A stepping motor's rotor needs a shaft that carries its toothed steel cores and two axially magnetised rings, and brings the torque out. Measured back from the motor's mounting face, two bearings of 15 x 35 x 11 mm with 21.4 mm inner rings start at 2.5 and 79.5 mm, the cores and magnets fill 15.2 to 73.2 mm, the magnets with 20.4 mm bores, the cores with punched 20 mm bores and a locating tab 3.88 mm wide that reaches in to 8.9 mm from the axis, and a fixed stop lies at 93.3 mm, which the shaft may meet only after moving 0.4 mm. The output end is 14 mm h7, reaches 30 mm ahead of the face and takes a 5 x 5 x 25 mm key; it bears 200 N sideways at its tip, 60 N along either way and 7 N m, and 30,000 are made a year.

A magnetic shaft would join the cores on both sides of each magnet and short it, so this one is 303 stainless, which also turns freely from bar.

The diameter steps from 14 to 15.005 mm at the front journal, so the bearing passes over the output end. A 21.3 mm collar stops both bearing and cores, and stays inside the 21.4 mm inner ring. The core seat is turned to 20.02 mm and knurled, which gives the punched bores a grip. A 4 mm groove finds their tabs, but its 0.12 mm of play lets a core turn 0.35° either way, a fifth of the motor's 1.8° step, so a blade of the pressing fixture lines the tabs up and the knurl keeps them so.

The side load bends the shaft most at the keyway's inner end: 200 N x 28 mm on 205 mm³ is 27 MPa. The keyway is 4.97 mm wide, so the key sits tight.

The rear end stops at 92.9 mm, which leaves the 0.4 mm. Undercuts let the grinding wheel reach the bearing shoulders, and centre holes at both ends carry the shaft for grinding.

The model, in CadQuery:

```python
"""Shaft."""

import math
import cadquery as cq

LEAD_IN, EDGE = 0.5, 0.3
CORE_BORE = 20
CORE_SEAT_D = CORE_BORE + 0.02  # as turned; a straight knurl raises it to 20.2 under the cores, for a press fit in their punched bores
ROTOR_Z = 15.2  # the collar's rear face, where the cores start
GROOVE_WIDTH, GROOVE_FLOOR = 4, 8.7
BEARING_BORE = 15
BEARING_WIDTH = 11
JOURNAL_D = BEARING_BORE + 0.005  # k5; it takes 7 um of the C3 bearing's mean clearance of 18, and 12 when hot
FRONT_BEARING_Z = 2.5
REAR_BEARING_Z = 79.5  # both bearings stop on shoulders of the shaft
WAVE_SHEET = 0.4
WAVE_WASHERS = 3
WAVE_HEIGHT = 1.7
SHIM = 0.3
WAVE_Z = REAR_BEARING_Z + BEARING_WIDTH
REAR_SEAT_Z = WAVE_Z + WAVE_HEIGHT + (WAVE_WASHERS - 1) * WAVE_SHEET + SHIM
END_STOP = 0.4  # pushed in so far, the shaft meets the fixed stop at REAR_SEAT_Z; spring washers and a shim lie between the stop and the rear bearing
SHAFT_D, SHAFT_OUT = 14, 30
KEY_SIDE, KEY_LENGTH, KEYWAY_DEPTH = 5, 25, 3  # DIN 6885 B
KEYWAY_WIDTH = KEY_SIDE - 0.03  # P9, tight
KEY_SETBACK = 0.5
CENTRE_D, CENTRE_CONE_D, CENTRE_DEPTH = 2, 4.25, 4  # DIN 332 A
JOURNAL_Z = FRONT_BEARING_Z - 1
COLLAR_D, COLLAR_Z = 21.3, FRONT_BEARING_Z + BEARING_WIDTH
SHAFT_END = REAR_SEAT_Z - END_STOP
UNDERCUT_WIDTH, UNDERCUT_DEPTH = 1.1, 0.2


def slope(degrees):
    return math.tan(math.radians(degrees))


def half_section(*points):
    """A section of (radius, z) points, to be revolved about z."""
    return cq.Workplane("XZ").polyline(points).close()


def centre_hole(end, way):
    cone, point = (CENTRE_CONE_D - CENTRE_D) / 2 / slope(30), CENTRE_DEPTH + CENTRE_D / 2 / slope(59)
    return half_section(*[(r, end + way * depth) for r, depth in ((0, 0), (CENTRE_CONE_D / 2, 0), (CENTRE_D / 2, cone), (CENTRE_D / 2, CENTRE_DEPTH), (0, point))])


tip, c = -SHAFT_OUT, LEAD_IN
out, journal, collar, seat = SHAFT_D / 2, JOURNAL_D / 2, COLLAR_D / 2, CORE_SEAT_D / 2
shaft = half_section(
    (0, tip), (out - c, tip), (out, tip + c), (out, JOURNAL_Z), (journal, JOURNAL_Z + c), (journal, COLLAR_Z), (collar, COLLAR_Z),
    (collar, ROTOR_Z), (seat, ROTOR_Z), (seat, REAR_BEARING_Z - 2 * c), (seat - EDGE, REAR_BEARING_Z), (journal, REAR_BEARING_Z),
    (journal, SHAFT_END - c), (journal - c, SHAFT_END), (0, SHAFT_END)).revolve(360, (0, 0, 0), (0, 1, 0))
for end, way in ((tip, 1), (SHAFT_END, -1)):
    shaft = shaft.cut(centre_hole(end, way).revolve(360, (0, 0, 0), (0, 1, 0)))
for z, r in ((COLLAR_Z - UNDERCUT_WIDTH, journal), (ROTOR_Z, seat), (REAR_BEARING_Z, journal)):
    shaft = shaft.cut(
        cq.Workplane("XY", origin=(0, 0, z)).circle(collar + 1).circle(r - UNDERCUT_DEPTH).extrude(UNDERCUT_WIDTH))
keyway = (
    cq.Workplane(cq.Plane(origin=(0, out - KEYWAY_DEPTH, tip), xDir=(0, 0, 1), normal=(0, 1, 0)))
    .slot2D(2 * (KEY_SETBACK + KEY_LENGTH) + KEYWAY_WIDTH, KEYWAY_WIDTH)
    .extrude(KEYWAY_DEPTH)
)
groove = (  # groove for the laminations' tabs
    cq.Workplane("XY", origin=(0, GROOVE_FLOOR, COLLAR_Z))
    .box(GROOVE_WIDTH, collar, REAR_BEARING_Z - COLLAR_Z, centered=(True, False, False))
)

result = shaft.cut(keyway).cut(groove)
```
